- Ring that sets the distance between two fixed vane rows in a vacuum pump, and holds one row's two loose halves together while the stack is built.
- Zero is the rear face of the row it holds. That row is 75.7 mm across and 0.5 thick, and the ring in front of it ends in a 75.9 mm nose.
- The next row's front face is at 6.5. It lies in a 76 mm recess, whose mouth is at 6.0.
- The stack slides into the 78 mm bore of a 6061 aluminium housing.
- Inside, a 69 mm blade row spins from 1 to 3.5.
- The stack is clamped with 19 kN. Length errors add up, and blades pass the vanes by about 1 mm.
- Notches in the vane row's rim, from 35.5 mm radius outward, need an opening to the gas flow.
- High vacuum. 4,500 a year.

Length matters most here, so the ring is turned from 6061 with parallel faces, held to 0.03 mm. The same alloy as the housing grows with it.

In front, a recess 76 mm across and 1 mm deep takes the 0.5 mm halves and then 0.5 mm of the previous ring's nose. The halves cannot spread once dropped in. Behind, a 75.9 mm nose reaches 6.5 and presses the next row. The shoulder stops at 5.8, 0.2 mm before the next ring's mouth, so the clamping force goes only through the vane rims.

The outside is 77.95 mm, to slide in the 78 mm bore. The 70 mm inside leaves 0.5 mm round the blades. A 0.8 mm chamfer at the recess floor opens the rim notches to the flow.

The model, in CadQuery:

```python
"""Short spacer."""

import cadquery as cq

INLET_BORE = 70
STACK_D = 78
STACK_PLAY = 0.05
NEST_D, NEST_L, NEST_PLAY, NEST_EDGE = 76, 1, 0.1, 0.2  # each ring's recess takes two disc halves, then the nose of the ring in front
DISC_T = 0.5
NOTCH_MOUTH = 0.8
FLAT = {"hub": 44, "angle": 20, "pitch": 7}

stage = FLAT
nest = NEST_L

length, shoulder = stage["pitch"] - DISC_T, stage["pitch"] - NEST_L - NEST_EDGE
spacer = (
    cq.Workplane("XY", origin=(0, 0, -nest))
    .circle((STACK_D - STACK_PLAY) / 2)
    .extrude(nest + shoulder)
    .faces("<Z").edges().chamfer(NEST_EDGE)
    .faces(">Z").workplane()
    .circle((NEST_D - NEST_PLAY) / 2)
    .extrude(length - shoulder)
    .faces(">Z").edges().chamfer(NEST_EDGE)
    .faces("<Z").workplane().hole(NEST_D, nest)
    .faces(">Z").workplane().hole(INLET_BORE)
    .edges(cq.selectors.RadiusNthSelector(0)).edges("<Z").chamfer(NOTCH_MOUTH)
)

result = spacer
```
